Lathe spindle, 600 a year. Positions in mm run from the front bearing ring's front face, positive toward the tail.

- Bearing rings, bore 45: 0 to 20, tight; 66 to 86, sliding.
- Adjusting nut M45 x 1.5: 86 to 103, pressing the rear ring forward.
- Pulley, bore 42: against a shoulder at 104, ending at 149. Key 8 x 7 x 28 centred at 122, standing 3 proud.
- Chuck flange: 60 mm hub seated at -5; bore 46 from there to -17, then thread M45 x 1.5 to -29.5. Two 3.5 mm dog points at -15 reach in to 41.5 diameter.
- Front cover: bore 60.5, from -10 to -1.

A 25 mm bar must pass through. Loads: 15 N m drive; 1,000 N across at -110; 500 N belt pull at up to 138. The flange is tightened to 100 N m, so a spanner must hold the spindle behind the pulley.

Bar passage sets the bore at 30 mm, and the 45 mm bearings then leave a 7.5 mm wall. Stress is low: at the dog-point groove the cut gives 95 N m over 5,100 mm³, or 19 MPa. Tempered 42CrMo4 hollow bar saves deep drilling. It is turned, then ground between 60 degree centres at both ends.

A 60 mm collar, 5 mm wide, takes the flange on one side and the front ring on the other. The front journal is 45.02 mm for a press fit; the rear is 45.00, so the nut can move its ring. That journal ends 1 mm short of the nut, which therefore presses on the ring alone. A 44 mm waist and short tapers let the rings start easily.

The key pocket is 4 mm deep and leaves 2 mm of wall. Two flats, 36 mm across on the last 12 mm, take the spanner.

CAD program (FreeCAD, mm):

```python
"""Spindle. The front cone is pressed against the collar; the rear one sits size for size (js5), and the nut draws it along.
Here z = 0 lies 7 mm ahead of the front bearing ring's front face, so each z is the brief's position plus 7."""

import math

import FreeCAD as App
import Part
from FreeCAD import Vector

BARREL_L = 100
JOURNAL_D = 45
CONE_W = 20
CONE_AT = 7
SEAT_DEPTH = CONE_AT + CONE_W
PULLEY_AT = 111
STEP_W = 22.5
SEAT_D = 42
KEY_W = 8
KEY_H = 7
KEY_L = 28
KEY_SUNK = 4
KEY_AT = PULLEY_AT + 18
FLANGE_AT = -2
FLANGE_HUB = 4
COLLAR_D, COLLAR_AT = 60, FLANGE_AT + FLANGE_HUB
BORE, WAIST_D, PILOT_D, PILOT_L = 30, 44, 46, 8
CENTRE_D, LEAD_IN = 32, 1.5  # 60 degree centres to grind on; tapers that start the cones
NOSE_THREAD = 45
NOSE_L = 24.5
NUT_THREAD = 45
THREAD_EDGE = 1
RELIEF_W, RELIEF_DEPTH = 3, 1.2  # thread relief
TAIL_FLATS, TAIL_L = 36, 12  # a spanner holds the spindle here while the flange is screwed on or off
NUT_AT = BARREL_L - CONE_AT
NOSE_END, TAIL_END = COLLAR_AT - NOSE_L, PULLEY_AT + 2 * STEP_W + TAIL_L
WAIST, JOURNAL_END = (SEAT_DEPTH + 2, BARREL_L - SEAT_DEPTH - 3), NUT_AT - 1  # short of the nut, so that this loads the bearings
CATCH_GROOVE_D = 41.5
CATCH_GROOVE_W = 4
SLIP = 0.02
TIGHT = 0.02


def outline(points):
    """A face through the corners; they are (radius, height) of a turned piece."""
    corners = [Vector(r, 0, z) for r, z in points]
    return Part.Face(Part.makePolygon(corners + corners[:1]))


def spindle_steps(stock=0):
    """Diameter, start and end of each step, from nose to tail; stock lies on the ground ones."""
    ends = [(NOSE_THREAD, COLLAR_AT - PILOT_L - CATCH_GROOVE_W), (CATCH_GROOVE_D, COLLAR_AT - PILOT_L),
            (PILOT_D - SLIP + stock, COLLAR_AT), (COLLAR_D, CONE_AT), (JOURNAL_D + TIGHT + stock, WAIST[0]), (WAIST_D, WAIST[1]),
            (JOURNAL_D + stock, JOURNAL_END), (NUT_THREAD - 2 * RELIEF_DEPTH, JOURNAL_END + RELIEF_W), (NUT_THREAD, PULLEY_AT),
            (SEAT_D - SLIP + stock, TAIL_END)]
    return [(d, start, end) for (d, end), start in zip(ends, [NOSE_END] + [end for _, end in ends])]


# the bore with its centres, then the steps from nose to tail
centre_depth = (CENTRE_D - BORE) / 2 / math.tan(math.radians(30))
points = [(CENTRE_D / 2, TAIL_END), (BORE / 2, TAIL_END - centre_depth),
          (BORE / 2, NOSE_END + centre_depth), (CENTRE_D / 2, NOSE_END)]
for d, start, end in spindle_steps():
    points += [(d / 2, start), (d / 2, end)]
spindle = outline(points).revolve(Vector(0, 0, 0), Vector(0, 0, 1), 360)

edges = []
for end in NOSE_END, PULLEY_AT, TAIL_END:
    circles = [e for e in spindle.Edges if isinstance(e.Curve, Part.Circle) and abs(e.Curve.Center.z - end) < 0.1]
    edges.append(max(circles, key=lambda e: e.Curve.Radius))
spindle = spindle.makeChamfer(THREAD_EDGE, edges)

for end in WAIST[0], JOURNAL_END:
    taper = outline([(WAIST_D / 2, end), (PILOT_D / 2, end), (PILOT_D / 2, end - 2 * LEAD_IN)])
    spindle = spindle.cut(taper.revolve(Vector(0, 0, 0), Vector(0, 0, 1), 360))

for x in TAIL_FLATS / 2, -TAIL_FLATS / 2 - SEAT_D:
    spindle = spindle.cut(Part.makeBox(SEAT_D, SEAT_D, TAIL_L, Vector(x, -SEAT_D / 2, TAIL_END - TAIL_L)))

# keyway
x, r = SEAT_D / 2 - KEY_SUNK, KEY_W / 2
low, high = KEY_AT - KEY_L / 2, KEY_AT + KEY_L / 2
a, b = Vector(x, -r, low + r), Vector(x, -r, high - r)
c, d = Vector(x, r, high - r), Vector(x, r, low + r)
slot = Part.Wire([
    Part.LineSegment(a, b).toShape(),
    Part.Arc(b, Vector(x, 0, high), c).toShape(),
    Part.LineSegment(c, d).toShape(),
    Part.Arc(d, Vector(x, 0, low), a).toShape(),
])
spindle = spindle.cut(Part.Face(slot).extrude(Vector(KEY_H, 0, 0)))

result = spindle
Part.show(result)
```
